A toy transmitter has four rocker keys for fine adjustment, each pressing one of two switches. Datum: midway between the sticks, at the case's seam; y away from the user, z toward the face, mm.

1. Openings in the face, 20 x 6.6 with round ends: two along x at (±40.3, -24.5), face at z 14; two along y at (±12.8, -33.5), face at z 12.8.
2. Switches: 6.2 either side of each key's middle, tops at z 5.1, travel 0.25. None may be pressed at rest.
3. Supports: pegs 2 across, hanging from seats at z 9.3 down to z 5.1, at (±40.3, -35.9) and (±24.2, -33.5).
4. Keep clear: posts 4.8 across at (±29.5, -35.5) and one 2.5 across at (-9, -12); a slide knob up to y -16.5; a lamp from y -9.2.
5. Keys return by themselves and cannot fall out of the face.
6. Quick to fit by hand.
7. 100,000 sets of four a year.

Four loose keys with springs would mean many small parts to place. Here all four are one ABS moulding, joined by a flat bar 1.8 mm wide and 1.2 mm thick. The bar bends round the two thick posts and crosses between slide knob and lamp, 0.8 mm clear of the thin post.

Each key hangs on an arm 1.6 mm wide that ends in an eye on a peg. The pegs are then flattened into heads with a hot punch. When a key is rocked, its arm twists and brings it back.

Two feet under each key stop 0.3 mm above the switches, so none is pressed at rest. A rock of 4.6° closes that gap and the 0.25 mm of switch travel.

The keys are hollow, to keep the walls thin. A flange round the base of each key is 0.4 mm wider than the opening on every side and keeps the key in. A small ridge on top marks the middle for the thumb.

The part in build123d (millimetres):

```python
"""Trim keys, from midway between the sticks; z = 0 is the underside of the bar, 8.1 above the case's seam."""

import math
from build123d import *

DRAFT = 0.7
SLOPE = math.tan(math.radians(DRAFT))
TRIM_KEYS = [(40.3, -24.5, 0), (12.8, -33.5, 90)]
TRIM_L = 19
KEY_W = 5.6
KEY_Z, KEY_H, KEY_T, KEY_ARM, KEY_REACH, KEY_EYE = 8.1, 6.7, 1.2, 11.4, 6.2, 4.4
KEY_PEG = 2
KEY_BAR, KEY_BAR_W = [(29.5, -31), (24.2, -24), (16, -15)], 1.8
TACTILE_H = 9.5
TACTILE_GAP = 0.3
TX_BOARD_Z = -4.4
ON_FLOOR = (Align.CENTER, Align.CENTER, Align.MIN)


def level(z):
    return Plane.XY.offset(z)


def rod(d, start, end, mode=Mode.ADD):
    with Locations((0, 0, min(start, end))):
        Cylinder(d / 2, abs(end - start), align=ON_FLOOR, mode=mode)


def wedge(xs, ys, start, end, mode=Mode.ADD):
    """A rib or pocket with draft: xs by ys at height start, widening toward height end."""
    grow = abs(end - start) * SLOPE
    ends = [Pos(sum(xs) / 2, sum(ys) / 2, z) * Wire.make_rect(abs(xs[1] - xs[0]) + 2 * g, abs(ys[1] - ys[0]) + 2 * g) for z, g in ((start, 0), (end, grow))]
    add(Solid.make_loft(ends, True), mode=mode)


def slot(length, width, start, end, mode=Mode.ADD):
    """The same with round ends, along x."""
    grow = 2 * abs(end - start) * SLOPE
    with BuildSketch(level(start), mode=Mode.PRIVATE) as first:
        SlotOverall(length, width)
    with BuildSketch(level(end), mode=Mode.PRIVATE) as last:
        SlotOverall(length + grow, width + grow)
    add(Solid.make_loft([first.sketch.wire(), last.sketch.wire()], True), mode=mode)


def paired(*spots):
    """The places (x, y[, angle]) on the right and their mirror images on the left."""
    return [Pos(side * x, y) * Rot(0, 0, side * sum(turn)) for x, y, *turn in spots for side in (1, -1)]


KEY_FOOT = TX_BOARD_Z + TACTILE_H + TACTILE_GAP - KEY_Z


def key(length):
    """A hollow key with a flange, on a spring arm that ends in an eye."""
    with BuildPart(mode=Mode.PRIVATE) as part:
        slot(length - 0.15, KEY_W - 0.15, KEY_H, 0)
        fillet(part.edges().group_by(Axis.Z)[-1], 0.9)
        with BuildSketch():
            SlotOverall(length + 1.8, KEY_W + 1.8)
            Rectangle(1.6, KEY_ARM, align=(Align.CENTER, Align.MAX))
            with Locations((0, -KEY_ARM)):
                Circle(KEY_EYE / 2)
        extrude(amount=KEY_T)
        slot(length - 2.4, KEY_W - 2.4, KEY_H - 1.2, 0, Mode.SUBTRACT)
        with Locations(*([(KEY_REACH, 0), (-KEY_REACH, 0)] if length == TRIM_L else [(0, 0)])):  # ribs that bear on the switches
            wedge((-KEY_T / 2 - 0.1, KEY_T / 2 + 0.1), (-KEY_W / 2 + 0.6, KEY_W / 2 - 0.6), 0, KEY_H - 1)
            wedge((-KEY_T / 2, KEY_T / 2), (-1.3, 1.3), KEY_FOOT, 0)
        if length == TRIM_L:
            slot(TRIM_L / 2, 2.2, KEY_H + 0.8, KEY_H - 0.2)
    return part.part


def key_eyes(*spots):
    return [(place * Pos(0, -KEY_ARM)).position for place in paired(*spots)]


def key_bar(*half):
    """The flat bar that carries the keys, from its right half."""
    corners = [*[Vector(corner) for corner in half], *[Vector(-x, y) for x, y, *_ in half[::-1]]]
    with BuildSketch(mode=Mode.PRIVATE) as bar:
        for a, b in zip(corners, corners[1:]):
            SlotArc(Edge.make_line(a, b), KEY_BAR_W)
    return bar.sketch


outer, _, inner, _ = eyes = key_eyes(*TRIM_KEYS)
with BuildPart() as keys:
    extrude(key_bar(outer, KEY_BAR[0], inner, *KEY_BAR[1:]), KEY_T, dir=(0, 0, 1))
    with Locations(*paired(*TRIM_KEYS)):
        add(key(TRIM_L))
    with Locations(*eyes):
        rod(KEY_PEG + 0.2, 0, KEY_T, Mode.SUBTRACT)

result = keys.part
```
